- Fills the opening in a motor's rear cap behind the plug socket, and backs the small circuit board that carries the socket.
- Datum: motor axis and rear face (z = 0, z into the motor); y toward the plug.
- Board: 1 mm thick, its back at z = 3.1, ending at y = 24.5. Two 1.2 mm holes at x = ±3, y = 21.5 are free for this part; the socket sits over them.
- Cap: an opening at least 16.2 mm wide, beyond y = 18.3 to 18.5. Inside it the cap's floor is at z = 2, and a round boss reaches y = 13.8.
- Staked heads on the board's back, 2.2 mm wide at x = ±7.1, y = 17.2, must stay clear.
- It must not come off once the cap is on, even if the board is handled roughly.
- It is visible from outside. 2,000 a year.

Once the cap is fitted, the 1.1 mm between the board and the cap's floor can hold this part for good. So a tongue 10 mm wide and 1 mm thick reaches in to y = 15.2 and is trapped there. It passes between the staked heads and stops short of the boss.

Until then two pegs hold it. They are 1.3 mm in 1.2 mm holes, and 0.9 mm high so that they stay below the socket.

The body is 15.9 mm wide, which leaves play in the opening, and 3.1 mm thick, so it ends flush with the rear face. Solid, it would sink at the surface. Pockets 2 mm deep from the board's side leave walls of about 1.1 mm, with a 1.5 mm rib under each peg.

It is moulded in black PA6 and parted at the face against the board, with 1° of draft from there. The gate sits on the tongue, out of sight. The visible corners and edge are rounded.

The part in CadQuery (millimetres):

```python
"""Socket holder. Pegged to the back of the terminal board, it fills the rear cap's notch; the cap's floor traps its tongue."""

import cadquery as cq

REAR_L = 9.5
LEAD_IN = 0.3
NOTCH_W, NOTCH_Y = 16.2, 18.5
POST_H = 5.4
TERMINAL_T = 1
TERMINAL_TOP = 24.5
TERMINAL_Z = REAR_L - POST_H - TERMINAL_T
HOLDER_W, HOLDER_WALL, HOLDER_EDGE, HOLDER_DRAFT = NOTCH_W - 0.3, 1.1, 0.8, 1
HOLDER_ROOT = NOTCH_Y - 0.1
HOLDER_MIDDLE = (NOTCH_Y + TERMINAL_TOP) / 2
TONGUE_W, TONGUE_TIP, TONGUE_T = 10, 15.2, 1  # lies between the board and the cap's floor
HOLDER_PEGS, HOLDER_RIB = [(-3, HOLDER_MIDDLE), (3, HOLDER_MIDDLE)], 1.5  # each peg stands on a rib
HOLDER_PEG_HOLE, HOLDER_PEG_PRESS, HOLDER_PEG_H = 1.2, 0.1, 0.9  # pressed into the board, under the socket


def holder_pockets():
    mouths = (
        cq.Sketch()
        .push([(0, HOLDER_MIDDLE)])
        .rect(HOLDER_W - 2 * HOLDER_WALL, TERMINAL_TOP - NOTCH_Y - 2 * HOLDER_WALL)
        .reset()
        .push(HOLDER_PEGS)
        .rect(HOLDER_RIB, TERMINAL_TOP, mode="s")
        .reset()
        .vertices()
        .fillet(HOLDER_WALL / 2)
    )
    return (
        cq.Workplane("XY", origin=(0, 0, TERMINAL_Z))
        .placeSketch(mouths)
        .extrude(HOLDER_WALL - TERMINAL_Z, taper=HOLDER_DRAFT)
    )


lug = (
    cq.Sketch()
    .push([(0, (HOLDER_ROOT + TERMINAL_TOP) / 2)])
    .rect(HOLDER_W, TERMINAL_TOP - HOLDER_ROOT)
    .reset()
    .vertices(">Y")
    .fillet(HOLDER_WALL)
)
holder = (
    cq.Workplane("XY", origin=(0, 0, TERMINAL_Z))
    .placeSketch(lug)
    .extrude(-TERMINAL_Z, taper=HOLDER_DRAFT)
    .faces("<Z")
    .edges(">Y")
    .fillet(HOLDER_EDGE)
)

tongue = (
    cq.Sketch()
    .push([(0, (TONGUE_TIP + HOLDER_MIDDLE) / 2)])
    .rect(TONGUE_W, HOLDER_MIDDLE - TONGUE_TIP)
    .reset()
    .vertices("<Y")
    .fillet(HOLDER_WALL)
)
holder = holder.union(
    cq.Workplane("XY", origin=(0, 0, TERMINAL_Z))
    .placeSketch(tongue)
    .extrude(-TONGUE_T, taper=HOLDER_DRAFT)
)

holder = holder.cut(holder_pockets())

pegs = (
    cq.Workplane("XY", origin=(0, 0, TERMINAL_Z))
    .pushPoints(HOLDER_PEGS)
    .circle((HOLDER_PEG_HOLE + HOLDER_PEG_PRESS) / 2)
    .extrude(HOLDER_PEG_H)
)
holder = holder.union(pegs).faces(">Z").edges().chamfer(LEAD_IN)

result = holder
```
